A coreless motor drives the first wheel of a tiny gear train through this pinion. Take the motor's front face as zero and its shaft as the axis.

The shaft is 0.6 mm, with a ten-tooth straight knurl 0.64 mm over its crests from 0.15 to 0.88 mm; the shaft ends at 1.6 mm. The wheel stands 3.77 mm away and spans 0.75 to 1.35 mm. It is PA6, with 41 teeth of module 0.15 and 25° pressure angle, shifted in by 0.35 module, 6.41 mm over the tips. The step down must be about 4.6 to 1. Between 0 and 0.6 mm the pinion turns inside a 2.7 mm hole.

Stall torque is 0.11 mN·m and free speed 35,000 rpm. The motor goes in from behind that hole with the pinion already on. Plan for 200,000 a year.

Nine teeth against 41 give 4.56 to 1. At 25° a standard tooth is undercut below about 11 teeth, so these are shifted out by 0.35 module, which matches the wheel's inward shift. Each tooth is thinned by 0.1 module for backlash.

The load is small: 0.11 mN·m / 0.675 mm = 0.16 N at the teeth. Injection moulded PA6 carries that, and 200,000 a year pays for a wire-eroded cavity.

The bore is 0.58 mm, so it grips the plain shaft by 0.02 mm and the knurl by 0.06 mm. About 0.19 mm of nylon is left between knurl crests and tooth roots. A 2.2 mm hub, 0.4 mm high, backs the pressed end and turns in the 2.7 mm hole with 0.25 mm to spare all round. The hub has a flat for the gate, so the gate's stub stays clear of the hole. The teeth are 1.72 mm over the tips, so everything passes through from behind.

The part in FreeCAD (millimetres):

```python
"""Motor pinion. Its hub end is at z = 0, which is 0.15 mm in front of the motor's front face."""

import math
import FreeCAD as App
import Part
from FreeCAD import Vector

LEAD_IN = 0.1
PRESS = 0.02  # interference of the plain steel shaft in the bore, on the diameter
STAGES = [(0.15, 9, 41), (0.15, 10, 42), (0.15, 12, 40), (0.2, 9, 30)]
PRESSURE_ANGLE, SHIFT = 25, 0.35  # pinions are shifted out and wheels in
ADDENDA = [(0.87, 1.23), (0.89, 1.24), (0.92, 1.18), (0.87, 1.22)]  # of pinion and wheel, in modules
THINNING = 0.1  # off every tooth at its pitch circle, for backlash, in modules
ROOT_PLAY, ROOT_ROUND = 0.25, 0.35  # room under the mate's tip, and height of the round root, in modules
PINION_H = 1.45
PINION_HUB_D, PINION_HUB_H = 2.2, 0.4
PINION_FLAT = 0.85  # on the hub, from the axis; keeps the gate's stub off the wall of the 2.7 mm hole
MOTOR_SHAFT_D = 0.6


def polar(radius, degrees):
    return Vector(radius * math.cos(math.radians(degrees)), radius * math.sin(math.radians(degrees)), 0)


def spline(points):
    curve = Part.BSplineCurve()
    curve.interpolate(points)
    return curve.toShape()


def teeth(module, count, shift, addendum, mate_addendum, first):
    """An involute gear's outline with thinned teeth and round roots; its first tooth points at that angle."""
    pressure = math.radians(PRESSURE_ANGLE)
    pitch_r = module * count / 2
    base_r, tip_r = pitch_r * math.cos(pressure), pitch_r + module * (shift + addendum)
    root_r = pitch_r + module * (shift - mate_addendum - ROOT_PLAY)
    foot_r = root_r + module * ROOT_ROUND

    def half_tooth(radius):
        angle = math.acos(min(base_r / radius, 1))
        return math.degrees((math.pi / 2 + 2 * shift * math.tan(pressure) - THINNING) / count + math.tan(pressure) - pressure - math.tan(angle) + angle)

    step = 360 / count
    radii = [foot_r + (tip_r - foot_r) * k / 5 for k in range(6)]
    rising, falling = ([polar(r, side * half_tooth(r)) for r in radii] for side in (-1, 1))
    tooth = [
        spline(rising),
        Part.Arc(rising[-1], Vector(tip_r, 0, 0), falling[-1]).toShape(),
        spline(falling[::-1]),
        Part.Arc(falling[0], polar(root_r, step / 2), polar(foot_r, step - half_tooth(foot_r))).toShape(),
    ]
    edges = [edge.rotated(Vector(0, 0, 0), Vector(0, 0, 1), first + k * step) for k in range(count) for edge in tooth]
    return Part.Face(Part.Wire(edges))


def pinion_teeth(stage, toward):
    """The pinion of a stage, with a gap toward its wheel."""
    module, count, _ = STAGES[stage]
    return teeth(module, count, SHIFT, *ADDENDA[stage], toward + 180 / count)


def flatted(diameter, flat, height):
    beyond = Part.makeBox(diameter, diameter, height, Vector(flat, -diameter / 2, 0))
    return Part.makeCylinder(diameter / 2, height).cut(beyond)


def bore(diameter, depth, lead_in=LEAD_IN):
    """The room of a hole that runs up from z = 0, with a chamfer at its mouth."""
    mouth = Part.makeCone(diameter / 2 + lead_in, diameter / 2, lead_in)
    return Part.makeCylinder(diameter / 2, depth).fuse(mouth)


pinion = pinion_teeth(0, 180).extrude(Vector(0, 0, PINION_H))
hub = flatted(PINION_HUB_D, PINION_FLAT, PINION_HUB_H).rotated(Vector(0, 0, 0), Vector(0, 0, 1), 180)
pinion = pinion.fuse(hub).removeSplitter()
pinion = pinion.cut(bore(MOTOR_SHAFT_D - PRESS, PINION_H, LEAD_IN / 2)).removeSplitter()

result = pinion
Part.show(result)
```
